During launch a satellite's mast is pulled down onto three of these supports. In orbit it must lift off them freely.

- The support stands on an 8 mm aluminium plate, whose top is the datum. An M5 countersunk screw comes up through the plate and reaches 12 mm above it.
- The mast's aluminium collar stops with its underside at 25 mm. It has a 90 degree cup there, 13 mm across at the mouth, narrowing to a 5 mm hole.
- Load on one support: up to 700 N down and 135 N sideways.
- The mast rises straight up, once in orbit and some ten times on the ground. No lubricant; vacuum.
- Six a year.

The side load must be taken without play, yet nothing may stick when the mast leaves. A 90 degree cone does both: it centres in the cup, and its 45 degree flanks do not wedge.

The part is turned from 16 mm stainless bar, which is harder than the aluminium cup and less prone to cold-weld to it than aluminium would be. The cone starts at 23.5 mm and ends 6 mm across at 28.5 mm, so it fills the cup from its mouth inward without touching the bottom. Contact pressure is 700 / 104 = 7 MPa.

Sideways, 135 N at about 26 mm bends the threaded foot by 9 MPa. The broad flat foot keeps it upright. The M5 thread is 14 mm deep, 2 mm more than the screw needs.

CAD program (OpenSCAD, mm):

```openscad
// Mast seat.

$fn = 96;

PITCH = [[2.5, 0.45], [3, 0.5], [4, 0.7], [5, 0.8], [6, 1.0], [8, 1.25]];
RUN_OUT = 3;  // pitches drilled past a blind thread
RING_H = 50;
BUS_H = 630;
BUS_TOP = RING_H + BUS_H;
COLLAR_Z = 1140;
STROKE = 260;  // how far the mast is pulled down for launch
CONE_H = 167;
LOCK_PLATE_T = 8;
CONE_TOP = BUS_TOP + CONE_H;
LOCK_Z = CONE_TOP + LOCK_PLATE_T;
SEAT_D = 16;
SEAT_TIP = 6;
SEAT_THREAD = 14;
CUP_D = 13;
SEAT_GAP = COLLAR_Z - STROKE - LOCK_Z;
eps = 0.01;

// A blind tapped hole down from the origin, with the tap drill's run-out below it.
module tapped(d, depth) {
    pitch = lookup(d, PITCH);
    drilled = depth + RUN_OUT * pitch;
    translate([0, 0, -depth])
        cylinder(d = d, h = depth + eps);
    translate([0, 0, -drilled])
        cylinder(d = d - pitch, h = drilled);
}

// Its cone enters a cup in the collar, and takes the side load off the uprights.
module mast_seat() {
    shoulder = SEAT_GAP + (CUP_D - SEAT_D) / 2;
    top = SEAT_GAP + (CUP_D - SEAT_TIP) / 2;
    difference() {
        rotate_extrude()
            polygon([[0, 0], [SEAT_D / 2, 0], [SEAT_D / 2, shoulder], [SEAT_TIP / 2, top], [0, top]]);
        rotate([180, 0, 0])
            tapped(5, SEAT_THREAD);
    }
}

mast_seat();
```
